- Purpose: scrape mud off a sliding shaft and let old grease out past it.
- Datum: the inner face of the floor of the steel cup that holds the seal. Outward is toward the dirt.
- Cup: 41.8 mm inside once fitted, inner corner radius 1.2 mm, 4.4 mm from the floor to a step behind. The floor is 0.6 mm thick with a 39 mm hole.
- The housing's mouth lies 3.1 mm outward of the datum; nothing may stand out of it.
- Shaft: ground steel, 35.95 mm across, strokes 40 mm. At assembly, teeth 35 mm across pass first, then a taper up to the full diameter.
- Grease arrives from behind through a groove 4 mm wide that reaches 18.6 mm from the axis.
- -20 to +70 °C, with mud and water.
- Yearly need: 10,000.

Because grease has to leave and dirt has to stay out, the lip points outward. Pressure from inside lifts it, while mud presses it down. Nitrile rubber stands the grease and the temperatures.

The free lip is 35.35 mm across, 0.3 mm a side under the shaft. Once fitted, the squeeze on the body draws it in to 35.01 mm at the least, so the 35 mm teeth just pass without touching it. It reaches 2.8 mm outward through the cup's hole, which keeps it 0.3 mm inside the mouth, and thins to 0.6 mm at its tip so that it follows the shaft.

The body is 41.8 mm across, a plain fit in the cup, and 4.7 mm high, so it is squeezed by 0.3 mm in height only. That seals its back and stops it turning. Its free bore is 37.2 mm, level with the bottom of the grease groove. Rubber keeps its volume, so the squeeze moves the bore and lip in, but by at most 0.17 mm a side, which keeps over 0.4 mm of the groove's 0.6 mm depth open.

A body 42.4 mm across, squeezed by 0.3 mm round the outside as well, would close the bore to about 36.2 mm: 0.1 mm a side from the shaft, with only 0.1 mm of the groove left open. It would also pull the lip in to about 34.8 mm, where the teeth rub it.

It is compression moulded, parted at the back and at the end of the lip, so that one half of the mould forms the whole inside.

CAD program (FreeCAD, mm):

```python
"""Slide seal. A wiper on the retainer's floor, z = 0. Its lip points out through that floor: it scrapes dirt off the land, and lets spent grease out."""

import math

import FreeCAD as App
import Part
from FreeCAD import Vector

GUIDE_D = 36
LAND_D = GUIDE_D - 0.05
PURGE_DEPTH = 0.6
MOUTH_D = 43
RETAINER_DEPTH = 5
SHEET = 0.6
SHEET_R = 1.2
SQUEEZE = 0.3
LIP = 1.1
LIP_EDGE = 0.5
WIPER_HEIGHT, WIPER_HEEL, WIPER_LIP, WIPER_TIP = RETAINER_DEPTH - SHEET + SQUEEZE, 1.5, 2.8, 0.6

# The body is a plain fit in the cup, squeezed in height only: squeezed all round, it would close over the grease groove
r, heel, lip = MOUTH_D / 2 - SHEET, GUIDE_D / 2 + PURGE_DEPTH, LAND_D / 2 - SQUEEZE
corner_r = SHEET_R

outline = Part.makePolygon([
    Vector(r, 0, corner_r),
    Vector(r, 0, WIPER_HEIGHT),
    Vector(heel, 0, WIPER_HEIGHT),
    Vector(heel, 0, WIPER_HEEL),
    Vector(lip, 0, LIP_EDGE - WIPER_LIP),
    Vector(lip, 0, -WIPER_LIP),
    Vector(lip + WIPER_TIP, 0, -WIPER_LIP),
    Vector(LAND_D / 2 + LIP, 0, 0),
    Vector(r - corner_r, 0, 0),
])
k = corner_r * (1 - math.sqrt(0.5))
corner = Part.Arc(
    Vector(r - corner_r, 0, 0),
    Vector(r - k, 0, k),
    Vector(r, 0, corner_r),
).toShape()

profile = Part.Face(Part.Wire(outline.Edges + [corner]))
result = profile.revolve(Vector(0, 0, 0), Vector(0, 0, 1), 360)
Part.show(result)
```
